- Corner plate of a welded base frame. Two leg pedestals are bolted on it.
- Datum: machine centre, y outward through the corner, x across.
- It lies on two rails, 45 mm wide, whose outer faces are 395 mm from the centre and close in toward the corner at 30° either side of y. Upright ribs stand under it at y = 418 to 424 and 594 to 600 mm.
- Pedestal bolts, M8 × 16 through 6 mm feet, at (±114.0, 474.6), (±77.6, 453.6), (±56.0, 575.0) and (±19.6, 554.0).
- Cable clips: M5 at (±191.6, 428.2). Earth screws: M6 at (±122.8, 447.3).
- Each leg pushes or pulls with up to 7 kN at a joint 56 mm above the plate.
- The underside can't be reached once the frame is anchored to the floor.
- 60 a year, indoors.

Nobody can hold a nut under an anchored frame, so the bolts need threads in the plate itself. That sets the thickness: 8 mm of S235 gives M8 one full diameter of thread. Even if two bolts took a leg's whole 7 kN, the threads would see 3,500 / (π × 7 × 8 / 2) = 40 MPa in shear.

The outline is a trapezium that ends flush with the rails' outer faces and with both ribs, so the plate is held on all four sides and every edge can be welded. The pedestal holes fall 10 mm or more inside the rails' inner faces, so the bolts' ends come out in free air.

The plate is laser-cut, and the pedestal threads are tapped after welding, when the plate has finished moving. A plain 14 mm hole lies on the centreline at y = 475.

The part in FreeCAD (millimetres):

```python
"""Deck."""

import math
import FreeCAD as App
import Part
from FreeCAD import Vector

THICK_PLATE = 8
APOTHEM = 395  # centre to the outer face of a rail
DECK_IN, DECK_OUT = 418, 600
DECK_HOLE, DECK_HOLE_AT = 14, 475
LOWER_PLANE = 315
LOWER_X = 386
PED_BOLT_X, PED_BOLT_Y = (-32, 84), 21
DECK_CLIP_AT = (-111, -65)
EARTH_AT = (-60, -15)


def half_width(radius, apothem=APOTHEM):
    """Half the width of a corner between two sides, at that distance from the centre."""
    return (2 * apothem - radius) * math.tan(math.radians(30))


def turned(x, y, angle):
    v = App.Rotation(Vector(0, 0, 1), angle).multVec(Vector(x, y, 0))
    return v.x, v.y


def deck_places(points):
    """Points under both pedestals of a corner, from (x, inward) on a pedestal."""
    right = [turned(LOWER_X + x, y - LOWER_PLANE, 120) for x, y in points]
    return right + [(-x, y) for x, y in right]


def holes(points, diameter):
    return [Part.makeCylinder(diameter / 2, THICK_PLATE + 2, Vector(x, y, -1)) for x, y in points]


PED_BOLTS = [(x, j * PED_BOLT_Y) for x in PED_BOLT_X for j in (-1, 1)]

outline = Part.makePolygon([
    Vector(-half_width(DECK_IN), DECK_IN, 0),
    Vector(half_width(DECK_IN), DECK_IN, 0),
    Vector(half_width(DECK_OUT), DECK_OUT, 0),
    Vector(-half_width(DECK_OUT), DECK_OUT, 0),
    Vector(-half_width(DECK_IN), DECK_IN, 0),
])
deck = Part.Face(outline).extrude(Vector(0, 0, THICK_PLATE))
deck = deck.cut(
    holes([(0, DECK_HOLE_AT)], DECK_HOLE)
    + holes(deck_places(PED_BOLTS), 8)
    + holes(deck_places([DECK_CLIP_AT]), 5)
    + holes(deck_places([EARTH_AT]), 6)
)

result = deck
Part.show(result)
```
